The dust chamber of an emptying station is open at the top and closed by a hinged lid; between them the air must not leak at a suction of 0.18 bar. The chamber's rim is a rectangle of 116 × 177 mm outside, with corners of 14 mm and a wall 2.6 mm thick. When the lid rests on its own stop, its flat underside is 2 mm above the rim, and its skirt passes 1 mm outside the rim at the front. The skirt's foot is that stop. On the right, seen from the front, it stands 55 mm away from the rim, and the lid between is plain ABS, 3 mm thick and without ribs. Before the suction starts, only the lid's weight and one small magnet hold it down. Users open it every few weeks to change the bag. 30,000 a year.

With so little force to close the lid, the seal has to be soft. Foam sheet gives way easily, and a steel-rule die cuts the whole frame in one stroke.

The sheet is 3 mm thick. In the 2 mm gap it is squeezed by a third, enough to even out a slightly warped lid. The suction pulls the lid down with about 370 N. Where the skirt stands close to the rim, it keeps the lid from crushing the foam. On the right it doesn't: there the lid bends by 2 mm or more, and presses the foam flat for as long as the fan runs. The joint stays tight, but afterwards the foam must spring back to well over 2 mm, or it won't touch the rim at the next start. So it has to be ordered in an elastic grade with a low compression set, not as just any soft foam.

The frame follows the rim's outside, 116 × 177 mm with 14 mm corners, and so stays clear of the lid's skirt. It is 6 mm wide where the wall is only 2.6 mm. The extra 3.4 mm lies inward, so the foam still covers the whole wall on the side where a lid that sits a little off shifts it outward. On the opposite side it bares the wall's outer edge by as much: with the lid 1 mm off, 1.6 mm of the wall still seals. The inner corners have 8 mm, which keeps the width even all round.

The model, in CadQuery:

```python
"""Lid gasket."""

import cadquery as cq

CHAMBER = (132, 248, -62, 115)
CHAMBER_R = 14
THICKNESS = 3
WIDTH = 6


def rect(x0, x1, y0, y1, r):
    return cq.Sketch().push([((x0 + x1) / 2, (y0 + y1) / 2)]).rect(x1 - x0, y1 - y0).reset().vertices().fillet(r)


outline = rect(*CHAMBER, CHAMBER_R)
opening = rect(CHAMBER[0] + WIDTH, CHAMBER[1] - WIDTH, CHAMBER[2] + WIDTH, CHAMBER[3] - WIDTH, CHAMBER_R - WIDTH)

result = (
    cq.Workplane("XY")
    .placeSketch(outline)
    .extrude(THICKNESS)
    .cut(cq.Workplane("XY").placeSketch(opening).extrude(THICKNESS))
)
```
